- Plain bearing for a swinging sheet support behind a shear's blade.
- Journal: unhardened mild steel, 29.9 mm. It needs 0.1 mm of play once the bearing is in place.
- Housing: a steel bracket, 38.1 mm thick, with a through bore of 38 mm. The bearing must stay put in it without screws.
- Datum: the bracket's middle plane. A grease passage enters the bore there, from the rear.
- Load: 1.2 kN across the axis.
- Motion: 64° in about 1 s, then back, for each cut.
- Dust and mill scale; a grease gun is applied weekly.
- 300 a year.

Slow swinging never builds up an oil film, and the journal is soft. That calls for a greased bronze that wears before the steel does: CuSn12, turned from cored bar so that little metal is bored away.

The outside is 38.05 mm, 0.05 mm over the housing, so the bush holds by its press fit. Pressing closes the bore by about as much. It is therefore turned to 30.05 mm and ends near 30 mm, which gives the journal its 0.1 mm.

Grease enters through a 3 mm hole at mid-length, which must face the bracket's passage. A ring groove, 4.15 mm wide and 1 mm deep, carries it round the journal, since a swing of 64° alone wouldn't. Fresh grease also pushes scale out at the ends.

About 32 mm of bearing length remains: 1,200 / (30 x 32) = 1.3 MPa, a light load for bronze. Chamfers of 0.8 mm guide the bush into its bore.

The part in build123d (millimetres):

```python
"""Trunnion bush, standing on one end at z = 0. The bracket's middle plane is at z = 19.05, and -y (FORE) points to the bracket's rear."""

from build123d import *

BUSH_PRESS = 0.05
RING_GROOVE_W = 4.15
GREASE_GROOVE_DEPTH = 1
GREASE_HOLE = 3
TRUNNION_D = 30
TRUNNION_BUSH_D = 38
PILLOW_T = 38.1
UP = (0, 0, 1)
FORE = (0, -1, 0)
RIGHT = (1, 0, 0)


def facing(x, y, z, out=UP, across=None):
    """A place whose own z axis points along out."""
    across = across or (RIGHT if out[0] == 0 else (0, out[0], 0))
    return Plane((x, y, z), x_dir=across, z_dir=out).location


CUT_AWAY = Mode.SUBTRACT
STANDING = (Align.CENTER, Align.CENTER, Align.MIN)


def rod(d, z0, z1, at=Location(), mode=Mode.ADD):
    """A cylinder from z0 to z1 along the z axis of one place or several."""
    with Locations(*[p * Pos(0, 0, z0) for p in (at if isinstance(at, list) else [at])]):
        Cylinder(d / 2, z1 - z0, align=STANDING, mode=mode)


def bore(d, z0, z1, at=Location()):
    rod(d, z0, z1, at, CUT_AWAY)


def break_ends(part, size):
    """Chamfers the round edges at both ends of a turned piece."""
    rims = part.edges().filter_by(GeomType.CIRCLE).group_by(Axis.Z)
    chamfer(rims[0] + rims[-1], size)


def bush(inside, outside, length):
    with BuildPart() as part:
        rod(outside, 0, length)
        bore(inside, 0, length)
        break_ends(part, 0.8)
    return part.part


size = TRUNNION_D
seat = TRUNNION_BUSH_D
press = BUSH_PRESS
length = PILLOW_T
toward = FORE

inside, outside = size + press, seat + press
with BuildPart() as part:
    add(bush(inside, outside, length))
    bore(inside + 2 * GREASE_GROOVE_DEPTH, (length - RING_GROOVE_W) / 2, (length + RING_GROOVE_W) / 2)
    bore(GREASE_HOLE, 0, outside, facing(0, 0, length / 2, toward))

result = part.part
```
